- Closes a hand opening in the side of an aluminium robot forearm. Behind it run two toothed belts.
- Datum: centre of the opening, on the milled face around it.
- Opening: 31 × 84 mm, corners 8 mm.
- Two M4 threads, 9 mm deep, on the long centre line at ±50 mm.
- The milled face reaches 22 mm from the centre on the narrow side and 59 mm at each end.
- It comes off whenever belt tension is checked, and must keep fingers and wire ends out. A person may lean on it with 100 N.
- Oil mist and metal dust; no jets of water.
- 600 a year.

A flat plate is enough, because the face around the opening is already milled. I laser-cut it from 3 mm 5052 aluminium, holes included, so it needs no further machining.

At 42 × 116 mm it overlaps the opening by 5.5 mm along the sides and 16 mm at the ends, where the screws sit, and it stays just inside the milled face. The 8 mm corners follow the opening.

Leaning on it does little: taken as a strip 31 mm wide over a 31 mm span, 100 N gives 775 N mm / 46.5 mm³ = 17 MPa.

Only two screws hold it, in 4.5 mm holes, so it is off in a moment. It has no gasket; the flat overlap keeps out fingers and most dust but would not stop a jet of water.

CAD program (CadQuery, mm):

```python
"""Belt cover."""

import cadquery as cq

CLEAR = {3: 3.4, 4: 4.5, 5: 5.5, 6: 6.6, 8: 9, 10: 11, 12: 13.5, 20: 22}
WINDOW_COVER = (42, 116, 3)
WINDOW_SCREWS = [(0, -50), (0, 50)]


cover = (
    cq.Workplane("XY")
    .box(*WINDOW_COVER, centered=(True, True, False))
    .edges("|Z")
    .fillet(8)
    .faces(">Z")
    .workplane(origin=(0, 0, WINDOW_COVER[2]))
    .pushPoints(WINDOW_SCREWS)
    .hole(CLEAR[4])
)

result = cover
```
